A toy robot waves this flat arm, which ends in a fixed claw and lifts nothing. The shoulder's axis is the datum.
- Shoulder: the arm turns on a smooth 8.5 mm pivot, between faces 2.4 mm apart.
- Drive: an 8.5 mm sleeve, 33 mm behind the shoulder, must sit fast in the arm. It swings from 20 degrees above the horizontal to 42 below.
- Links 22 mm wide pass on both faces of the arm at the sleeve. With the sleeve highest they run down from it, leaning 18 degrees forward. They come nearest the claw with the sleeve 19 degrees above the horizontal, leaning 20. The claw must not touch them.
- Two separate strips of 2 mm board stiffen the arm, with tabs 44 and 17 mm long, pushed in by hand.
- The claw reaches at least 100 mm from the shoulder, in a printed finish.
- 100,000 a year.

With 2.4 mm between the shoulder's faces and nothing to lift, 2 mm foam board does the job, cut in one stroke with its holes and slots.

The shoulder hole is 8.8 mm and runs free on the pivot. The sleeve's hole is 8.2 mm and grips. It lies 5 degrees under the arm's line, so the upper arm swings from 25 degrees below the horizontal to 37 above. About 7 mm of board remains behind it.

The claw's front tip reaches 117 mm from the shoulder. At that length thin board would bend sideways, so one slot runs along the upper arm and one down the forearm for the stiffeners. Both are 1.8 mm wide and hold the tabs by squeeze.

The forearm turns down at the elbow, and the claw hangs far enough forward to pass the links by 9.5 mm. Inner corners of the outline keep a radius of at least 0.5 mm for the die.

The part in OpenSCAD (millimetres):

```openscad
// Claw arm.

$fn = 96;

BOARD = 2;
GRIP = 0.3;  // a hole that grips is this much smaller than its pin
SQUEEZE = 0.2;  // and a slot this much narrower than the board
DIE_R = 0.5;  // least corner of a die
LEVER = 33;
LEVER_SET = 5;  // the lever's hole lies this many degrees under the line of the upper arm
PIVOT_D = 8.5;
PIVOT_HOLE = 8.8;
ARM_HALF = 11.2;
ARM_BELLY = 16.6;
ARM_TAIL = 44;
ARM_STEP = [-30.3, -25];
ELBOW_OUT = -73.6;
ELBOW_IN = -58.7;
ELBOW_R = 11;
ARM_TAIL_R = 13;
WRIST_OUT = [-86.5, -28.7];
WRIST_IN = [-64.5, -30.2];
CLAW_X = -77;
CLAW_ROOT = -33.3;
JAW = [[24, -42.2], [17.3, -69], [7.7, -69], [7.7, -62.5], [10.7, -62.5]];  // knuckle, tip and tooth: x from the claw's middle, y from the shoulder
UPPER_RIB_AT = [-39, 0];
UPPER_TAB_L = 44;
FORE_RIB_AT = [-71.5, -15.5];
FORE_TAB_L = 17;
FORE_ANGLE = 72;

ARM_OUTLINE = [
    [ARM_TAIL, -ARM_BELLY, ARM_TAIL_R],
    [ARM_TAIL, ARM_HALF, ARM_TAIL_R],
    [ELBOW_OUT, ARM_HALF, ELBOW_R],
    [WRIST_OUT[0], WRIST_OUT[1], 3],
    for (p = JAW) [CLAW_X - p[0], p[1], DIE_R],
    [CLAW_X, CLAW_ROOT, DIE_R],
    for (i = [len(JAW) - 1 : -1 : 0]) [CLAW_X + JAW[i][0], JAW[i][1], DIE_R],
    [WRIST_IN[0], WRIST_IN[1], DIE_R],
    [ELBOW_IN, -ARM_HALF, DIE_R],
    [ARM_STEP[0], -ARM_HALF, DIE_R],
    [ARM_STEP[1], -ARM_BELLY, DIE_R],
];

function xy(c) = [c[0], c[1]];
function unit(v) = v / norm(v);

// The arc that rounds corner p between its neighbours a and b.
function corner_arc(a, p, b, r) =
    let (
        u = unit(a - p),
        v = unit(b - p),
        half = acos(u * v) / 2,
        centre = p + unit(u + v) * r / sin(half),
        start = p + u * r / tan(half) - centre,
        from = atan2(start[1], start[0]),
        sweep = -sign(cross(u, v)) * (180 - 2 * half),
        steps = max(2, ceil($fn * abs(sweep) / 360))
    )
    [for (i = [0 : steps]) centre + r * [cos(from + sweep * i / steps), sin(from + sweep * i / steps)]];

// A face from its corners [x, y, radius].
module outline(corners) {
    n = len(corners);
    polygon([
        for (i = [0 : n - 1])
            each corner_arc(xy(corners[(i + n - 1) % n]), xy(corners[i]), xy(corners[(i + 1) % n]), corners[i][2])
    ]);
}

// A slot for a tab.
module slot(centre, length, width, angle = 0) {
    translate(centre)
        rotate(angle)
            square([length, width], center = true);
}

linear_extrude(height = BOARD)
    difference() {
        outline(ARM_OUTLINE);

        // it turns at the shoulder, and grips the sleeve that the links turn on
        circle(d = PIVOT_HOLE);
        rotate(-LEVER_SET)
            translate([LEVER, 0])
                circle(d = PIVOT_D - GRIP);

        slot(UPPER_RIB_AT, UPPER_TAB_L, BOARD - SQUEEZE);
        slot(FORE_RIB_AT, FORE_TAB_L, BOARD - SQUEEZE, FORE_ANGLE);
    }
```
